This part holds three optical sensors at the head of a cassette elevator's column. x counts from the column's centre plane, y rearward from a heat sink's rear face, z from the middle of that face's groove.

- Groove: 6 mm high, 1.5 mm deep, with M3 threads at x -15 and -5.
- Circuit board: x 3.6 to 5.2, rear edge y 16, top z 15.
- A cassette's crossbar passes at y 25.1.
- Limit sensor, 13 x 17 x 6.35 mm, hanging: fork open rearward to y 22, centred on x 17, beam z -9.2. Two M3 screws hold it, at x 13 and 21, y 8.5. A flag in it rises to z -6.2 and reaches forward to y 14.
- Two reflective sensors, 12 x 20 x 13.5 mm, at x ±27, noses at y 20.5, each held by one M3 screw at y 12. Their leads drop 18 mm before the nose. The left lens, 7.4 mm above its base, looks along z 5.9.
- Nothing above z 17.2; platform edges pass at x ±43.5.
- Loads: a few grams. 200 a year.

The sensors sit on both sides of a circuit board, while the only mounting face is on its left. The bar therefore has a foot left of the board and a 4.5 mm rib that passes 1.5 mm behind the board's edge. Milled in one piece from aluminium 6061-T6, it fixes all three sensors' places to one another.

- A tongue 5.96 mm high in the 6 mm groove sets height and level; two M3 screws only clamp.
- The rear face at y 22 leaves 3.1 mm to the cassette.
- The reflective sensors stand on low shelves, whose top at z -1.5 puts the left lens at z 5.9. On the foot's full height of 11.5 mm they would reach z 19, above the limit; here they end at z 12.
- The shelves start at y 5, so the leads at y 2.5 drop freely.
- The shelves are 4.5 mm thick and tapped M3 for all three sensors.
- A 2 mm deep groove underneath gives the rising flag 2.2 mm instead of 0.2 mm.

The model, in OpenSCAD:

```openscad
// Sensor bar. Reaches round the board's rear edge, with a shelf for a reflective sensor at each end.
// Here y = 0 lies 10 mm behind the heat sink's rear face, and z = 0 is the bar's underside, 6 mm below the groove's middle.

$fn = 96;
eps = 0.01;

SIDES = [-1, 1];

PLATE = 9.5;
CLEAR = 3.4;  // M3
CAP_HEAD = 5.5;
COUNTERBORE = CAP_HEAD + 1;
FORK_SLOT = 5;
SLIM_FORK_L = 17;
SLIM_FORK_HOLES = 8;
SLIM_FORK_HEEL = 3.5;
SWING_Z = 207.5;
SWING_TOP = SWING_Z + PLATE;
LIFT_FLAG_X = 17;
UPRIGHT_Y = -32.5;
UPRIGHT_L = 45;
UPRIGHT_H = 213;
UPRIGHT_TOP = SWING_TOP + UPRIGHT_H;
BOARD_Y = -72;
BOARD_W = 78;
SINK_H = 29.5;
SINK_ROOF = 11;
H_BAR_Y = 21.5;
H_BAR_W = 12.7;
H_BAR_PLAY = 3.15;
SENSOR_BAR_Y = [UPRIGHT_Y + UPRIGHT_L / 2, H_BAR_Y - H_BAR_W / 2 - H_BAR_PLAY];
SENSOR_BAR_Z = 448;
SENSOR_BAR_H = 11.5;
SENSOR_BAR_HALF = 33;
SENSOR_BAR_NECK = 21;
SENSOR_SHELF_Y = SENSOR_BAR_Y[1] - SLIM_FORK_L;
SENSOR_SHELF_H = 4.5;
BOARD_NOTCH_X = [1.5, 9.5];
BOARD_NOTCH_Y = BOARD_Y + BOARD_W + 1.5;
SENSOR_BAR_R = 2.5;
TONGUE_Z = UPRIGHT_TOP + SINK_H - SINK_ROOF / 2;
TONGUE_H = 6;
TONGUE_L = 1.3;
TONGUE_PLAY = 0.04;
SENSOR_BAR_SCREWS = [for (x = [-15, -5]) [x, TONGUE_Z]];  // x, z
SENSOR_BAR_SINK = 9.5;
EYE_W = SENSOR_BAR_HALF - SENSOR_BAR_NECK;
EYE_NOSE = 8.5;
EYE_SETBACK = 1.5;
EYES = [for (side = SIDES) [side * (SENSOR_BAR_NECK + EYE_W / 2), SENSOR_BAR_Y[1] - EYE_SETBACK - EYE_NOSE]];
TOP_SENSOR_Y = SENSOR_SHELF_Y + SLIM_FORK_HEEL;
TOP_SENSOR_SCREWS = [for (side = SIDES) [LIFT_FLAG_X + side * SLIM_FORK_HOLES / 2, TOP_SENSOR_Y]];
BLADE_ROOM = 2;
BLADE_ROOM_Y = 1.5;

front = SENSOR_BAR_Y[0];
rear = SENSOR_BAR_Y[1];
near = BOARD_NOTCH_X[0];
far = BOARD_NOTCH_X[1];

function about(size, middle = 0) = [middle - size / 2, middle + size / 2];

module block(xs, ys, zs) {
    translate([xs[0], ys[0], zs[0]])
        cube([xs[1] - xs[0], ys[1] - ys[0], zs[1] - zs[0]]);
}

// Fills an inner corner that opens towards +x and +y, turned by angle.
module inner_fillet(at, angle, r, h) {
    translate(at) rotate(angle) linear_extrude(h)
        difference() {
            translate([-eps, -eps]) square(r + eps);
            translate([r, r]) circle(r);
        }
}

// Clearance holes for ISO 4762 heads, from the rear face.
module counterbored(points, depth, sink) {
    for (p = points)
        translate([p[0], rear + eps, p[1]]) rotate([90, 0, 0]) {
            cylinder(d = CLEAR, h = depth + 2 * eps);
            cylinder(d = COUNTERBORE, h = sink + eps);
        }
}

difference() {
    union() {
        difference() {
            block(about(2 * SENSOR_BAR_HALF), [SENSOR_SHELF_Y, rear], [0, SENSOR_SHELF_H]);
            block(BOARD_NOTCH_X, [front, BOARD_NOTCH_Y], [-eps, SENSOR_SHELF_H + eps]);
        }
        block([-SENSOR_BAR_NECK, near], SENSOR_BAR_Y, [0, SENSOR_BAR_H]);  // foot
        block(about(2 * SENSOR_BAR_NECK), [BOARD_NOTCH_Y, rear], [0, SENSOR_BAR_H]);  // rib
        inner_fillet([near, BOARD_NOTCH_Y], -90, SENSOR_BAR_R, SENSOR_BAR_H);
        inner_fillet([far, BOARD_NOTCH_Y], 180, SENSOR_BAR_R, SENSOR_SHELF_H);
        inner_fillet([-SENSOR_BAR_NECK, SENSOR_SHELF_Y], 180, SENSOR_BAR_R, SENSOR_SHELF_H);
        block([-SENSOR_BAR_NECK, near], [front - TONGUE_L, front + eps],
              about(TONGUE_H - TONGUE_PLAY, TONGUE_Z - SENSOR_BAR_Z));  // tongue
    }

    // room for the flag's blade
    translate([0, 0, -eps]) linear_extrude(BLADE_ROOM + eps)
        hull()
            for (y = [BLADE_ROOM_Y + FORK_SLOT / 2, rear + FORK_SLOT])
                translate([LIFT_FLAG_X, y]) circle(d = FORK_SLOT);

    counterbored([for (p = SENSOR_BAR_SCREWS) [p[0], p[1] - SENSOR_BAR_Z]],
                 rear - front + TONGUE_L, SENSOR_BAR_SINK);

    for (p = concat(TOP_SENSOR_SCREWS, EYES))
        translate([p[0], p[1], -eps]) cylinder(d = 3, h = SENSOR_SHELF_H + 2 * eps);
}
```
